The thumb presses a pipette's button all day, and two fingers turn it to set the volume. The cap is what they touch. Heights are from the top of the knob's head, downwards.
- Knob head: ten-sided, 17.2 mm across corners, 6.8 high, tapering 0.5° both ways from a line 5 below the top. On that line two opposite barbs stand 0.32 proud of the facets, each over 24° of arc, with undersides at 45°. A 9 mm bore opens in the middle of the head's top.
- It must turn the knob without slip against about 35 N mm, stay on in use, and pull off by hand for service.
- Thumb force: up to 100 N, downwards.
- With the button fully down, the handle comes within 7.8 of the head's top.
- Skin, gloves and ethanol; 50,000 a year.

Ten facets outside follow the ten of the knob: fingers get a grip, and the wall stays an even 1.5 mm or so. The cap is 20.4 mm across corners and 8.5 high, with a 1.5 mm top that rests on the head round its bore and passes the thumb's force down there. Over the bore the top has to bridge 9 mm: even with all 100 N spread over the bore alone, it bends at about 18 MPa, and polypropylene yields at some 30. Its rim ends 7 mm below the head's top, 0.8 mm clear of the handle.

The ten-sided socket carries the torque, so the snap only has to hold the cap on. A shallow groove in each facet, 2 mm above the rim, takes the barbs. It is only about 0.3 mm deep and slopes at 45°, so the cap strips from its mould core and pulls off by hand.

Polypropylene stretches that far without harm and stands ethanol. The top edge is rounded by 2.4 mm for the thumb, the rim by 0.4.

The part in CadQuery (millimetres):

```python
"""Cap. z = 0 is its rim and z counts upwards; the top of the knob's head is at z = 7."""

from math import cos, pi, radians, tan
import cadquery as cq

DRAFT = 0.5
KNOB_HEAD_D = 17.2
CAP_D, CAP_H, CAP_WALL, CAP_EDGE, CAP_RIM, FACETS = 20.4, 8.5, 1.5, 2.4, 0.4, 10
SNAP_Z = 2
SNAP_OUT = 0.32
SNAP_H = 1.5
SNAP_R = KNOB_HEAD_D / 2 * cos(pi / FACETS) + SNAP_OUT


def lean(length, angle=DRAFT):
    return length * tan(radians(angle))


def profile(*points):
    """A polygon of (x, z) points, to revolve."""
    return cq.Workplane("XZ").polyline(points).close()


def facets(across_corners):
    return (
        cq.Workplane("XY")
        .transformed(rotate=(0, 0, 180 / FACETS))
        .polygon(FACETS, across_corners)
    )


def barb_section(z):
    """Its underside slopes at 45 degrees, so that the cap strips from its core and pulls off for service."""
    root = SNAP_R - SNAP_OUT - 0.2
    return profile((root, z - SNAP_R + root), (SNAP_R, z), (SNAP_R, z + 0.3), (root, z + SNAP_H))


part = (
    profile((0, 0), (CAP_D / 2 + 0.2, 0), (CAP_D / 2 - 0.3, CAP_H), (0, CAP_H))
    .revolve()
    .edges(">Z")
    .fillet(CAP_EDGE)
    .intersect(facets(CAP_D).extrude(CAP_H, taper=1))
    .edges("<Z")
    .fillet(CAP_RIM)
)

# ten-sided socket, and the shallow groove for the knob's barbs
socket = facets(KNOB_HEAD_D + 0.1 + 2 * lean(SNAP_Z)).extrude(CAP_H - CAP_WALL, taper=DRAFT)
part = part.cut(socket).cut(barb_section(SNAP_Z).revolve())

result = part
```
